This plate joins a bench robot's column to the bench and closes the column from below; 400 are needed a year. Measure from the centre of its underside, z up. The bench has four M8 threads on a 170 mm circle at 45° to the axes, and two 5 mm pins at y = ±85, up to 5 mm high. The aluminium column is 125 mm across at its foot, with a 100 mm bore. Its end face stands at z = 8.5 and has six M5 threads, 13 deep, on a 109 mm circle from 30° on. Inside, a circuit board stands on four M2.5 posts with 6 mm studs, at x = −32 and 0, y = ±28. The arm tilts and twists the joint with up to 204 N m. The plate may be 210 mm across, and must lie flat on the bench indoors.

A round plate is a turning job, so I turn it from 6061-T6, drill it and mill its one slot, then anodise it. It is 190 mm across and 10 mm thick, which leaves 5.75 mm of rim outside the M8 clearance holes. A recess 1.5 mm deep and 125.1 mm wide centres the column.

The column's screws come from below. Their heads lie 0.2 mm under the face, so the plate sits flat. At 204 N m of tilt the worst one pulls 4 × 204 / (6 × 0.109) = 1.2 kN, small for an M5. Twist asks more, as only friction (0.15) holds it: 204 / (6 × 0.15 × 0.0545) = 4.2 kN of clamping from each screw. A class 10.9 M5 tightened to 6 N m gives 6 / (0.2 × 0.005) = 6 kN, so the joint holds.

One pin gets a round 5.04 mm hole. The other gets a slot 8 mm long that points to the centre, so that a small error in the pins' distance does not jam the plate. Both are 6 mm deep and leave 4 mm of metal above. Both are 5.04 mm wide, as 5 mm would leave the pins no play, and anodising would narrow that further. They must measure 5.03 to 5.05 mm across when finished, so that the plate drops over the pins; before anodising they are cut wider by what the coat takes. The four M2.5 threads go right through the 8.5 mm floor.

CAD program (CadQuery, mm):

```python
"""Foot plate."""

import cadquery as cq

FOOT_D, FOOT_T, FOOT_PCD, FOOT_HOLE, FOOT_SINK = 190, 10, 170, 8.5, 10
FOOT_PIN, FOOT_PIN_DEPTH, FOOT_SLOT = 5, 6, 8  # locating hole and slot underneath
COLUMN_TOE = 125
COLUMN_PCD = 109
COLUMN_SEAT = 1.5
WIDE_PLAY = 0.1
PIN_PLAY = 0.04  # hole and slot over the bench's pins, measured after anodising
CLEARANCE = {2: 2.4, 2.5: 2.7, 3: 3.4, 4: 4.5, 5: 5.5}
SUNK_HEAD = 2.24

BASE_BOARD_X = -16
BASE_POSTS = [(x, y) for x in (-16, 16) for y in (-28, 28)]

FOOT_SEAT_D = COLUMN_TOE + WIDE_PLAY
COLUMN_SINK = SUNK_HEAD * 5 + 2 * 0.2  # the heads sit 0.2 below the underside

# disc with the column's seat
plate = (
    cq.Workplane("XY")
    .circle(FOOT_D / 2)
    .extrude(FOOT_T)
    .faces("<Z").edges().chamfer(0.5)
    .faces(">Z").edges().chamfer(1)
    .faces(">Z").workplane(origin=(0, 0, FOOT_T))
    .circle(FOOT_SEAT_D / 2)
    .cutBlind(-COLUMN_SEAT)
)

# bolts
plate = (
    plate.faces(">Z").workplane(origin=(0, 0, FOOT_T))
    .polarArray(FOOT_PCD / 2, 45, 360, 4)
    .cskHole(FOOT_HOLE, FOOT_SINK, 90)
)

# column screws, from underneath
plate = (
    plate.faces("<Z").workplane(origin=(0, 0, 0))
    .polarArray(COLUMN_PCD / 2, 30, 360, 6)
    .cskHole(CLEARANCE[5], COLUMN_SINK, 90)
)

# threads for the posts
plate = (
    plate.faces(">Z").workplane(origin=(BASE_BOARD_X, 0, FOOT_T))
    .pushPoints(BASE_POSTS)
    .hole(2.5)
)

# locating hole and slot
pin = (
    cq.Workplane("XY")
    .center(0, FOOT_PCD / 2)
    .circle((FOOT_PIN + PIN_PLAY) / 2)
    .extrude(FOOT_PIN_DEPTH)
)
slot = (
    cq.Workplane("XY")
    .center(0, -FOOT_PCD / 2)
    .slot2D(FOOT_SLOT, FOOT_PIN + PIN_PLAY, 90)
    .extrude(FOOT_PIN_DEPTH)
)

result = plate.cut(pin).cut(slot)
```
